A toy robot's head is split level with its eyes. This is the upper shell; 200,000 a year.

Datum: x from the middle, y rearward from the neck's axis, z up from the split (mm).

- Lower shell: y -19.5 to 24.5, 79 wide behind the face. A lip 1.2 high stands inside its wall from y 3.5 back. Its screw wells meet this piece at (±22, -1) and (±22, 14).
- Visor: 72.6 wide, rising 17. Its flange's back, at y -16.1, needs support.
- Eye board: 50 wide, rising 10, back face at y -7.3; also to be supported.
- Ears: axis at y -5, z 0. Each peg's ring wants an 11.4 bore in a wall from x 34.1 to 36.9. The blades sweep the sides from y -13.4 back, outside x 36.9.
- Each ear's lug, at x 32 to 34, must stop 85 degrees above straight back, 6.8 to 8.8 from the axis, against 0.45 N m.
- A child leans on top with 50 N.

This shell has to hold visor, board and ears simply by being closed over them. It is injection moulded in ABS with 1.8 mm walls.

The split runs through the ears' axis, so each bore is half here and half below, and a peg with a head can be laid in. At the bore a 1 mm pad thickens the wall to the 2.8 mm asked for. The sides are cut back to flats at x 36.9, clear of the sweeping blades. A block beside each bore stops the ear's lug, which brings 0.45 / 0.0078 = 58 N.

Two ribs stand 0.1 mm behind the visor's flange. Two more run forward from the front screw posts and end 0.25 mm behind the eye board.

Four 4.4 mm posts with 1.8 mm pilots meet the wells, so all screws enter from below. A rebate takes the lower shell's lip with 0.1 mm of play. The 50 N passes down the walls and posts to the split.

The crown has a shallow channel and four short grooves at the back.

The model, in CadQuery:

```python
"""Head top."""

import math
import cadquery as cq

WALL = 1.8
RIB = 1.1
DRAFT = 1.5  # faces that show
CORE_DRAFT = 0.5  # ribs, posts and wells
PLAY = 0.1
LAP_H = 1.2  # half lap in the seams
RING_GAP = 1.2
RING_LEAD = 0.35
PILOT_D = 1.8
POST_D = 4.4
BOARD_T = 1.2
RIM_Y, STEP_Y, HEAD_BACK_Y, HEAD_BACK_R = -19.5, -16, 24.5, 5
RIM = (38.9, 19.7, 19.3)  # half width, height, corner radius
HEAD_FRONT = {1: (39.5, 20.4, 20), -1: (39.5, 19.7, 19.3)}  # above and below the seam
HEAD_BACK = {1: (36.6, 23.1, 17.5), -1: (36.6, 17.6, 15.5)}
CROWN_Z, CROWN_W = 21.2, 30.6
CROWN_GROOVES, GROOVE_W, GROOVE_DEPTH, GROOVE_START = (-8.8, -2.9, 2.9, 8.8), 1.5, 0.8, 17
NOSE_Z, NOSE_W = -16.1, 22.6
VISOR = [(-19.3, 0, 17), (-17.5, -14, 3), (-11.2, -15.6, -2.3), (11.2, -15.6, -2.3), (17.5, -14, 3), (19.3, 0, 17)]
VISOR_Y = (-18.4, -17, -16.1)  # face, flange, back
VISOR_RIBS = (-12, 12)
EYE_BOARD_Y = -8.5
HEAD_SCREWS = [(-22, -1), (22, -1), (-22, 14), (22, 14)]
FLANGE_T = 2  # head and lug of the ear's peg
CHEEK_X, CHEEK_Y = 36.9, -13.4
EAR_Y = -5
EAR_RANGE = (-5, 105)
EAR_PEG_D, EAR_FLANGE_D, EAR_LUG_R, LUG_ANGLE, EAR_STOP_T = 9, 13, 8.8, 60, 2.3
EAR_BORE = EAR_PEG_D + 2 * RING_GAP
EAR_PAD_W, EAR_PAD_T = 15, 1  # bearing inside the cheek


def sin(angle):
    return math.sin(math.radians(angle))


def cos(angle):
    return math.cos(math.radians(angle))


def tan(angle):
    return math.tan(math.radians(angle))


def polar(centre, radius, angle):
    return centre[0] + radius * cos(angle), centre[1] + radius * sin(angle)


def level(axis, height):
    """The sketch plane across an axis. Its coordinates are (y, z) for X, (x, z) for Y and (x, y) for Z."""
    name, origin = {"X": ("YZ", (height, 0, 0)), "Y": ("XZ", (0, height, 0)), "Z": ("XY", (0, 0, height))}[axis]
    return cq.Plane.named(name, origin)


def outline(circles, inset=0.0):
    """Arcs and tangents round (u, v, radius) circles, anticlockwise. A negative radius is a hollow corner."""
    rings = [((u, v), r - inset) for u, v, r in circles]
    runs = []
    for (a, ra), (b, rb) in zip(rings, rings[1:] + rings[:1]):
        du, dv = b[0] - a[0], b[1] - a[1]
        out = math.degrees(math.atan2(dv, du) - math.acos((ra - rb) / math.hypot(du, dv)))
        points = polar(a, ra, out), polar(b, rb, out), polar((0, 0), 1, out + 90)
        runs.append([cq.Vector(u, v, 0) for u, v in points])
    edges = []
    for (_, start, way), (end, onward, _) in zip(runs[-1:] + runs, runs):
        edges += [cq.Edge.makeTangentArc(start, way, end), cq.Edge.makeLine(end, onward)]
    return cq.Wire.assembleEdges(edges)


def oblong(u0, u1, v0, v1, r=0.3):
    return [(u0 + r, v0 + r, r), (u1 - r, v0 + r, r), (u1 - r, v1 - r, r), (u0 + r, v1 - r, r)]


def slot(a, b, width):
    return [(*a, width / 2), (*b, width / 2)]


def tapered(axis, circles, *rows):
    """The outline lofted through (height, inset) rows."""
    wires = [outline(circles, inset).moved(cq.Location(level(axis, height))) for height, inset in rows]
    return cq.Workplane(obj=cq.Solid.makeLoft(wires, True))


def drafted(axis, circles, tip, root, angle=CORE_DRAFT):
    """A rib or a pocket: true to its outline at the tip, wider at the root."""
    return tapered(axis, circles, (tip, 0), (root, -abs(tip - root) * tan(angle)))


def prism(axis, corners, start, end):
    way = -1 if axis == "Y" else 1
    return cq.Workplane(level(axis, start)).polyline(corners).close().extrude(way * (end - start))


def block(x0, x1, y0, y1, z0, z1):
    corner = (min(x0, x1), min(y0, y1), min(z0, z1))
    return cq.Workplane().box(abs(x1 - x0), abs(y1 - y0), abs(z1 - z0), centered=False).translate(corner)


def turned(at, *rows):
    """An upright body of revolution through (height, diameter) rows."""
    corners = [(0, rows[0][0]), *[(d / 2, height) for height, d in rows], (0, rows[-1][0])]
    return cq.Workplane("XZ").polyline(corners).close().revolve(360, (0, 0, 0), (0, 1, 0)).translate((*at, 0))


def post(at, tip, root, d=POST_D, angle=CORE_DRAFT):
    return turned(at, (tip, d), (root, d + 2 * abs(tip - root) * tan(angle)))


def bore(at, mouth, floor, d, taper=0.0):
    """A cored hole with a lead-in."""
    way = math.copysign(1, floor - mouth)
    return turned(at, (mouth - way * 0.05, d + 0.7), (mouth + way * 0.3, d), (floor, d - taper))


def pilot(at, mouth, floor):
    """The hole for a tapping screw."""
    return bore(at, mouth, floor, PILOT_D, 2 * abs(floor - mouth) * tan(CORE_DRAFT))


def split_bore(axis, at, d, start, end):
    """A bore across a seam, eased at the seam so that it closes over a rubber ring without pinching it."""
    a, b = [(at[0] + way * (d / 2 + RING_LEAD - 0.2), at[1], 0.2) for way in (1, -1)]
    return tapered(axis, [a, (*at, d / 2), b, (*at, d / 2)], (start, 0), (end, 0))


def head_section(half, y, size, inset):
    """The outline of one half, carried on past the seam; it leans in from the seam for draft."""
    w, h, r = size
    top = w - r / cos(DRAFT) - (h - r) * tan(DRAFT)
    foot = w + 30 * tan(DRAFT) - 8 / cos(DRAFT)
    wire = outline([(-foot, -30, 8), (foot, -30, 8), (top, h - r, r), (-top, h - r, r)], inset)
    return wire.moved(cq.Location((0, 0, 0), (0, 1, 0), 90 - 90 * half) * cq.Location(level("Y", y)))


def head_end(half, y, way):
    """All that lies beyond an end face, which leans in from the seam."""
    lean = -way * 30 * tan(1)
    return prism("X", [(y - lean, -30 * half), (y + lean, 30 * half), (y + way * 9, 30 * half), (y + way * 9, -30 * half)], -50, 50)


def channel(width, floor, way, inset):
    """A shallow trough along the head, with ramps of 40 degrees."""
    x, z = width / 2 - 0.5, floor + way * 1.5
    circles = [(-x, z, 1.5), (x, z, 1.5), (x + 9.5, z + way * 8, 1.5), (-x - 9.5, z + way * 8, 1.5)]
    return tapered("Y", circles[::way], (-30, -inset), (30, -inset))


def head_skin(half, inset=0.0):
    """The upper (1) or lower (-1) half. With an inset it is the room, and runs past the seam."""
    front = RIM_Y + inset * 1.2
    rows = [(RIM_Y - 1, RIM), (STEP_Y - 0.3, RIM), (STEP_Y + 0.3, HEAD_FRONT[half]), (HEAD_BACK_Y + 1, HEAD_BACK[half])]
    skin = (
        cq.Workplane(obj=cq.Solid.makeLoft([head_section(half, y, size, inset) for y, size in rows], True))
        .cut(head_end(half, front, -1))
        .cut(head_end(half, HEAD_BACK_Y - inset, 1))
        .cut(block(-50, 50, -30, 30, -half * 3, -half * 50))
    )
    for end, radius in ((">Y", HEAD_BACK_R - inset), ("<Y", 0.6))[:1 if inset else 2]:
        skin = skin.faces(end).edges().filter(lambda e: e.Center().z * half > -2.9).fillet(radius)
    skin = skin.cut(block(-50, 50, -30, 30, -half * 2 * bool(inset), -half * 50))
    skin = skin.cut(channel(CROWN_W, CROWN_Z, 1, inset) if half > 0 else channel(NOSE_W, NOSE_Z, -1, inset))
    for side in (1, -1):  # flats for the ears
        cheek = oblong(*sorted((side * CHEEK_X, side * 50)), CHEEK_Y, 40, 0.8)
        skin = skin.cut(tapered("Z", cheek, (-half * 5, 5 * tan(DRAFT) - inset), (half * 25, -25 * tan(DRAFT) - inset)))
    return skin


def head_openings():
    return [tapered("Y", VISOR, (-60, 0), (STEP_Y, 0)), *[split_bore("X", (EAR_Y, 0), EAR_BORE, side * 25, side * 80) for side in (1, -1)]]


def head_lap(gap):
    """The inner half of the wall at the seam, behind the ears' bearings."""
    seam = head_skin(-1, WALL / 2 + 0.05 - gap).section().faces().val()
    lap = cq.Solid.extrudeLinear(seam.translate(cq.Vector(0, 0, -0.4)), cq.Vector(0, 0, LAP_H + gap + 0.4))
    return cq.Workplane(obj=lap).intersect(block(-50, 50, EAR_Y + EAR_PAD_W / 2 + 1 - gap, 30, -5, 5))


def head_fittings():
    """Ribs behind the visor and behind the eye board, and the ears' bearings and stops."""
    parts = [drafted("Z", slot((x, VISOR_Y[2] + PLAY + RIB / 2), (x, VISOR_Y[2] + 3.5), RIB), 15.6, 22) for x in VISOR_RIBS]
    parts += [drafted("Z", slot((x, EYE_BOARD_Y + BOARD_T + 0.25 + RIB / 2), (x, y), RIB), 0.2, 22) for x, y in HEAD_SCREWS[:2]]
    reach = (EAR_RANGE[1] - EAR_RANGE[0] + LUG_ANGLE) / 2
    near, far = polar((EAR_Y, 0), EAR_FLANGE_D / 2 + 0.3, reach), polar((EAR_Y, 0), EAR_LUG_R + 0.5, reach)
    stop = [(near[0] - EAR_STOP_T, near[1] + 0.5), near, far, (far[0] + 0.2, 22), (near[0] - EAR_STOP_T - 0.2, 22)]
    for side in (1, -1):
        pad = CHEEK_X - WALL - EAR_PAD_T
        parts.append(drafted("Z", oblong(*sorted((side * pad, side * 40)), EAR_Y - EAR_PAD_W / 2, EAR_Y + EAR_PAD_W / 2), 0, 22))
        x = pad - PLAY - FLANGE_T
        wedge = prism("Y", [(side * x, 0), (side * 40, 0), (side * 40, 22), (side * (x - 0.3), 22)], -20, 20)
        parts.append(prism("X", stop, side * 30, side * 40).intersect(wedge))
    return parts


def make_head_top():
    trim = head_skin(1, 1.0)  # ribs and posts end inside the wall
    shell = head_skin(1).cut(head_skin(1, WALL)).cut(head_lap(PLAY))
    for fitting in head_fittings():
        shell = shell.union(fitting.intersect(trim))
    for opening in head_openings():
        shell = shell.cut(opening)
    for at in HEAD_SCREWS:
        shell = shell.union(post(at, 0, 25).intersect(trim)).cut(pilot(at, 0, 18))
    for x in CROWN_GROOVES:
        shell = shell.cut(drafted("Z", slot((x, GROOVE_START), (x, 30), GROOVE_W - 0.5), CROWN_Z - GROOVE_DEPTH, CROWN_Z + 0.5, 25))
    return shell


result = make_head_top()
```
